- Holds the left side, seen from the front, of a quadcopter's flight camera and sets its place and tilt.
- It plugs from inside into a window in a 3.5 mm metal web. The web's inner face is 11.75 mm from the frame's centre line.
- Datum: window centre; x aft, y up. Window corners: (-12.8, -6.4), (4.8, -6.4), (12.8, 6.4), (-4.8, 6.4), with radii of 2.7, 7, 2.7 and 7 mm.
- The web is flat for 7.5 mm above and below the datum.
- The camera is 20 mm wide, with two M2 screws on this side, 6.3 mm apart.
- It must shift at least 5 mm fore and aft in small steps and tilt through 45°, with no extra parts.
- Fitted and removed by hand; knocks in crashes.
- 1,000 a year.

The window looks the same after half a turn, so one insert can give two sets of camera places.

Two arc slots, 2.2 mm wide, take the M2 screws. Each is an arc of 55° about the end of the other, so either screw can be the pivot. The pivots lie at x = -3 and -1. Turned over, they lie at +1 and +3. With the camera's screws one above the other, that makes four places, 2 mm apart, over 6 mm. Tilt shifts the places, because the two pivots take different screws. With the upper screw leant 30° aft, the steps are 4, 1.2 and 4 mm, over 9.2 mm. With it leant 18° forward, at the end of the slots, only two places are left, 4 mm apart. The 5 mm asked for is there from 9° forward to 36.5° aft, which is just over 45° of tilt.

The insert is moulded in TPU, because it has to squeeze into the window and grip. The plug is 3.1 mm deep and 0.15 mm oversize all round, with a 0.4 mm chamfer to lead it in. A flange 1.75 mm thick lies on the web and brings the face to 10 mm from the centre line, half the camera's width. The plug's end face also has a 1.5 mm dimple.

The model, in CadQuery:

```python
"""Left insert."""

import math
import cadquery as cq

M2_HOLE = 2.2
CAMERA_BAY, CAMERA_WIDTH = 22, 20
WEB_T = 3.5
RAIL_T = 5
BRACKET_X = (CAMERA_BAY + RAIL_T) / 2
WEB_X = BRACKET_X - WEB_T / 2
WINDOW = [(-12.8, -6.4, 2.7), (4.8, -6.4, 7)]
FLANGE = [(-13.6, -2.3, 2), (-9.8, -6.7, 3), (6.8, -6.7, 4)]
FLANGE_T = WEB_X - CAMERA_WIDTH / 2
PLUG_T, PLUG_LEAD, PLUG_GRIP = 3.1, 0.4, 0.15  # the soft plug is oversize all round; a fitted camera traps the flange
CAMERA_STEP, PIVOT_RISE, TILT_SWEEP = 2, 3, 55
PIVOTS = [(-1.5 * CAMERA_STEP, PIVOT_RISE), (-0.5 * CAMERA_STEP, -PIVOT_RISE)]
DIMPLE_D, DIMPLE_DEPTH, DIMPLE_AT = 1.5, 0.8, (7.3, 3.2)


def rounded(corners):
    """A closed outline inside corners (x, y, radius)."""
    points = [cq.Vector(x, y) for x, y, _ in corners]
    outline = cq.Workplane("XY")
    for i, (_, _, radius) in enumerate(corners):
        corner = points[i]
        back = (points[i - 1] - corner).normalized()
        ahead = (points[(i + 1) % len(points)] - corner).normalized()
        half_angle = back.getAngle(ahead) / 2
        setback = radius / math.tan(half_angle)
        start, end = corner + back * setback, corner + ahead * setback
        middle = corner + (back + ahead).normalized() * (radius / math.sin(half_angle) - radius)
        outline = outline.lineTo(start.x, start.y) if i else outline.moveTo(start.x, start.y)
        outline = outline.threePointArc((middle.x, middle.y), (end.x, end.y))
    return outline.close()


def half_turn(half):
    """Completes an outline that is the same after half a turn."""
    return half + [(-x, -y, r) for x, y, r in half]


def arc_slot(pivot, screw):
    """A cutter for the slot that starts at screw and runs clockwise about pivot."""
    dx, dy = screw[0] - pivot[0], screw[1] - pivot[1]
    reach, start = math.hypot(dx, dy), math.atan2(dy, dx)
    sweep = math.radians(TILT_SWEEP)
    inner, outer = reach - M2_HOLE / 2, reach + M2_HOLE / 2

    def at(radius, turn):
        angle = start - turn
        return pivot[0] + radius * math.cos(angle), pivot[1] + radius * math.sin(angle)

    return (
        cq.Workplane("XY")
        .moveTo(*at(outer, 0))
        .threePointArc(at(outer, sweep / 2), at(outer, sweep))
        .tangentArcPoint(at(inner, sweep), relative=False)
        .threePointArc(at(inner, sweep / 2), at(inner, 0))
        .tangentArcPoint(at(outer, 0), relative=False)
        .close()
        .extrude(PLUG_T, both=True)
    )


def make_right_insert():
    """The flange lies under z = 0. Each slot is an arc about the end of the other, so either M2 screw can be the pivot."""
    body = (
        rounded(half_turn(WINDOW))
        .offset2D(PLUG_GRIP)
        .extrude(PLUG_T)
        .faces(">Z")
        .edges()
        .chamfer(PLUG_LEAD)
    )
    body = body.union(rounded(half_turn(FLANGE)).extrude(-FLANGE_T))
    for pivot, screw in (PIVOTS, PIVOTS[::-1]):
        body = body.cut(arc_slot(pivot, screw))
    dimple = cq.Workplane("XY", origin=(*DIMPLE_AT, PLUG_T)).circle(DIMPLE_D / 2).extrude(-DIMPLE_DEPTH)
    return body.cut(dimple)


result = make_right_insert().mirror("XY")
```
